Foil blades 0.05 mm thick in a lens iris each need two tiny pivots, one on each face, fixed for good in 0.8 mm holes. One pivot turns in a 1.2 mm hole, 1.4 mm deep, in an aluminium floor 0.15 mm below the blade; the other slides in a 1.2 mm slot, also 1.4 mm deep, in an aluminium ring whose underside is about 0.7 mm above the blade. Neither may bottom, and on the blade's far side there is barely 0.1 mm of room; the iris runs dry with only the drag of the blades as load, and with 20 in each of 20,000 lenses, 400,000 are needed a year.

Both places can take the same pin, so one part serves all 400,000. It is cold headed from C260 brass, which is soft enough to rivet without tearing the foil and runs dry on aluminium.

The body is 1.16 mm across. That gives 0.04 mm of play in the holes and slots: enough to turn freely, while more would make small openings uneven.

At 1.4 mm long it reaches 1.25 mm into the floor and about 0.7 mm into the ring's slot, so it bottoms in neither. The end has a 0.1 mm chamfer to find its hole.

A 0.8 mm tenon passes through the blade. The step leaves a shoulder 0.18 mm wide for the foil to bear on. The tenon is spread to a flat head 1.16 mm across and only 0.06 mm thick, which fits the room on the far side.

CAD program (CadQuery, mm):

```python
"""Blade pin. As riveted; its shoulder bears on the blade at z = 0."""

import cadquery as cq

BLADE_T = 0.05
PIN_D = 1.16
PIN_L = 1.4
TENON_D = 0.8
RIVET_H = 0.06


pin = (
    cq.Workplane("XY")
    .circle(PIN_D / 2)
    .extrude(-PIN_L)
    .faces("<Z")
    .edges()
    .chamfer(0.1)
    .faces(">Z")
    .workplane()
    .circle(TENON_D / 2)
    .extrude(BLADE_T)
    .faces(">Z")
    .workplane()
    .circle(PIN_D / 2)
    .extrude(RIVET_H)
)

result = pin
```
